Half of a toy robot's shoulder gearbox, closing at z = 0 on the gear half; x and y are from the output axis, in mm. It holds a motor 25 long, 20 × 15, axis along x at y −24, front face at x −1, with a 6 mm nose, a 10 mm rear bell and solder tags on its lower flat at x −24. Its leads run at z −10.5. Two 2 mm shafts at (11, −24) and (12.4, −14.1) end at z −7.8. The first carries a crown gear, underside z −4.6, driven 7.3 to 8.3 from its centre on the motor's side; the second a gear with its underside at z 1.1. An 8.4 mm journal turns at the output axis. Switch leads leave at (−13.2, −8.7). The gear half has 5.5 mm spigots, 1 high, at (0, 21), (25.4, −20) and (−10, −38.8). Torso sockets, 10.3 × 3.5 at y 6, begin at x ±22.5 and take 0.36 N m. 120,000 a year.

The leads at z −10.5 limit the depth, so the floor lies at −7.6, 0.1 mm under the motor, and with a 1.5 mm wall the case ends at −9.1. It is moulded in ABS, which also serves as the bearing for the slow 8.4 mm journal, in an 8.65 mm bore.

The motor's pinion pushes the crown gear down at its rim, and on a plain hub seat the gear would tip by its play on the shaft and lose some depth of mesh. A small post under the mesh stops that; another carries the second gear beside its shaft. The shafts stand in blind 2.05 mm holes.

A window in the floor, about 9 mm square, frees the solder tags, and notches take the motor's nose and bell. Three ears fit over the spigots and so line up the halves before the screws go in.

Flat tabs, 1.6 mm thick, form half of the tongue that each torso socket grips. At 45 mm apart they take 0.36 / 0.045 = 8 N each.

The model, in FreeCAD:

```python
"""Shoulder motor case."""

import math

import FreeCAD as App
import Part
from FreeCAD import Vector

THIN = 1.5
DRAFT = 1.0
PIN_DRAFT = 0.8
PLAY = 0.15
LEAD = 0.4
BOSS = 5.5
CLEAR = 2.9
WELL_TUBE = 8.4
WELL_FLOOR = 1.6
SPIGOT = 1.0
FINE = 0.5
COARSE = 0.8
PINION_TEETH = 10
WHEEL_TEETH = 30
CLUTCH_TEETH = 37
SHAFT_SEAT = 2.05
FINE_CENTRES = FINE * (PINION_TEETH + WHEEL_TEETH) / 2
CROWN_BASE = -4.6
CROWN_IN = 7.3
FIRST_TIER = 1.1
MOTOR_D = 20
MOTOR_FLAT = 15
MOTOR_L = 25
MOTOR_BELL = (10, 2)
MOTOR_NOSE = (6, 1.6)
TAG_X = 3
TAG_Z = 2 - MOTOR_L
TAG_RUN = 10
MOTOR_TO_CROWN = 12
CROWN_FLOAT = 0.05  # over its thrust post
CASE_IN = MOTOR_FLAT / 2 + 0.1  # floor of the motor's half of a gear case
LEAF_OFFSET = 2
DRIVE_A, DRIVE_EARS = (11, -24), [(0, 21), (25.4, -20), (-10, -38.8)]
TAB_Y, TAB_W, TAB_T, TAB_SHOULDER, TAB_END = 6, 10, 3.2, 22.5, 26
HOME_FLAT = 6.6
HOME_SWITCH_X = -16.6


def polar(r, angle, about=(0, 0)):
    return about[0] + r * math.cos(math.radians(angle)), about[1] + r * math.sin(math.radians(angle))


def bearing(a, b):
    return math.degrees(math.atan2(b[1] - a[1], b[0] - a[0]))


def meeting(a, ra, b, rb):
    """The point ra from a and rb from b, to the left of the line from a to b."""
    d = math.dist(a, b)
    return polar(ra, bearing(a, b) + math.degrees(math.acos((ra * ra + d * d - rb * rb) / (2 * ra * d))), a)


def coarse_centres(teeth):
    return COARSE * (PINION_TEETH + teeth) / 2


def slope(angle):
    return math.tan(math.radians(angle))


DRIVE_B = meeting((0, 0), coarse_centres(CLUTCH_TEETH), DRIVE_A, FINE_CENTRES)


def belt(circles, z, grow=0.0):
    """The wire that a belt takes round circles (x, y, radius) at the height z, anticlockwise."""
    ways = [bearing(a, b) - math.degrees(math.acos((a[2] - b[2]) / math.dist(a[:2], b[:2])))
            for a, b in zip(circles, circles[1:] + circles[:1])]
    edges = []
    for k, c in enumerate(circles):
        first, sweep, after = ways[k - 1], (ways[k] - ways[k - 1]) % 360, circles[(k + 1) % len(circles)]
        start, middle, end = [Vector(*polar(c[2] + grow, first + sweep * f, c), z) for f in (0, 0.5, 1)]
        edges.append(Part.Arc(start, middle, end).toShape())
        edges.append(Part.LineSegment(end, Vector(*polar(after[2] + grow, ways[k], after), z)).toShape())
    return Part.Wire(edges)


def plate(circles, root, tip, grow=0.0):
    """A belt outline that stands on the height root and tapers to the height tip."""
    taper = abs(tip - root) * slope(DRAFT)
    return Part.makeLoft([belt(circles, root, grow), belt(circles, tip, grow - taper)], True, True)


def rib(x0, x1, y0, y1, root, tip):
    """A drafted block that has these sizes at its tip."""
    wires = []
    for z, g in ((root, abs(tip - root) * slope(PIN_DRAFT)), (tip, 0)):
        corners = [Vector(x0 - g, y0 - g, z), Vector(x1 + g, y0 - g, z), Vector(x1 + g, y1 + g, z), Vector(x0 - g, y1 + g, z)]
        wires.append(Part.makePolygon(corners + corners[:1]))
    return Part.makeLoft(wires, True, True)


def post(x, y, d, root, tip):
    """A drafted pin, d across at its tip."""
    h = tip - root
    return Part.makeCone(d / 2 + h * slope(PIN_DRAFT), d / 2, h, Vector(x, y, root))


def pin(x, y, d, z0, z1):
    return Part.makeCylinder(d / 2, abs(z1 - z0), Vector(x, y, min(z0, z1)))


def lead_in(x, y, d, z):
    """The chamfer at the mouth of a bore d, which runs down from the face at z."""
    return Part.makeCone(d / 2 - 0.1, d / 2 + LEAD + 0.02, LEAD + 0.12, Vector(x, y, z - LEAD - 0.1))


def blind_hole(x, y, d, mouth, floor):
    """A blind bore with a lead-in."""
    return pin(x, y, d, mouth, floor).fuse(lead_in(x, y, d, mouth))


def motor_corners(a):
    x, r = a[0] - MOTOR_TO_CROWN - MOTOR_L + 0.15, 2
    return [(x, a[1] + s * (MOTOR_D / 2 + 0.1 + THIN - r), r) for s in (1, -1)]


def motor_notches(a):
    face = a[0] - MOTOR_TO_CROWN
    return [Part.makeCylinder((MOTOR_NOSE[0] + 0.1) / 2, 4, Vector(face - 1, a[1], 0), Vector(1, 0, 0)),
            Part.makeCylinder((MOTOR_BELL[0] + 0.1) / 2, 5, Vector(face - MOTOR_L - 4, a[1], 0), Vector(1, 0, 0))]


def case_ears(ears, middle):
    """Screw ears outside a gear case: pads that fit over the bosses of the gear half."""
    r = WELL_TUBE / 2
    return [plate([(*ear, r), (*polar(4.6, bearing(ear, middle), ear), r)], 0, -WELL_FLOOR - SPIGOT) for ear in ears]


def ear_holes(ears):
    return [h for ear in ears for h in (pin(*ear, CLEAR, -4, 0), blind_hole(*ear, BOSS + 2 * PLAY, 0, -SPIGOT))]


def tag_window(a):
    tags = a[0] - MOTOR_TO_CROWN + TAG_Z
    window = Part.makeBox(TAG_RUN - 0.9, 2 * (TAG_X + 1.6), 12.5 - CASE_IN, Vector(tags - 1.6, a[1] - TAG_X - 1.6, -12))
    upright = [e for e in window.Edges if e.BoundBox.ZLength > 1]
    return window.makeFillet(1, upright)


def motor_half(rim, a, b, ears, middle, shaft_end, journal_d, lugs, holes):
    """The half of a gear case that the motor and the crown lie in. A post under the mesh keeps the crown from tipping, and a window frees the motor's tags."""
    face, thrust = a[0] - MOTOR_TO_CROWN, CROWN_BASE - CROWN_FLOAT
    root = -CASE_IN - THIN / 2  # within the floor

    shell = plate(rim, 0, -CASE_IN - THIN).fuse(case_ears(ears, middle) + lugs).removeSplitter()
    shell = shell.cut(plate(rim, 0, -CASE_IN, -THIN))
    shell = shell.fuse([
        rib(face + 0.2, face + 1.4, a[1] - 7, a[1] + 7, root, 0),
        post(*a, 6, root, thrust),
        post(*b, 4.6, root, thrust),
        post(a[0] - CROWN_IN, a[1], 2, root, thrust - 0.03),
        post(*polar(4.6, bearing(a, b), b), 2.4, root, FIRST_TIER - 0.2),
    ]).removeSplitter()

    seats = [blind_hole(*at, SHAFT_SEAT, thrust, shaft_end - 0.1) for at in (a, b)]
    journal = blind_hole(0, 0, journal_d, -CASE_IN, -12)
    for tool in motor_notches(a) + ear_holes(ears) + seats + [journal] + holes + [tag_window(a)]:
        shell = shell.cut(tool)
    return shell.removeSplitter()


DRIVE_RIM = [(*DRIVE_A, 11.6), (*DRIVE_B, 10.4), (0, 0, 17.8), *motor_corners(DRIVE_A)]
DRIVE_MIDDLE = (0, -15)
DRIVE_SHAFT = (-7.8, 24)
HOME_SWITCH = (HOME_SWITCH_X, -HOME_FLAT - LEAF_OFFSET - 0.1)
HOME_LEAD = (HOME_SWITCH_X + 3.4, HOME_SWITCH[1])


def drive_tabs():
    """The tabs that the chest and the back hold a shoulder drive by."""
    return [Part.makeBox(end - 8, w, TAB_T / 2, Vector(min(s * 8, s * end), TAB_Y - w / 2, -TAB_T / 2))
            for s in (1, -1) for end, w in ((TAB_SHOULDER, TAB_W + 3), (TAB_END, TAB_W))]


result = motor_half(DRIVE_RIM, DRIVE_A, DRIVE_B, DRIVE_EARS, DRIVE_MIDDLE, DRIVE_SHAFT[0], WELL_TUBE + 0.25,
                    drive_tabs(), [pin(*HOME_LEAD, 3.5, -12, -5)])
Part.show(result)
```
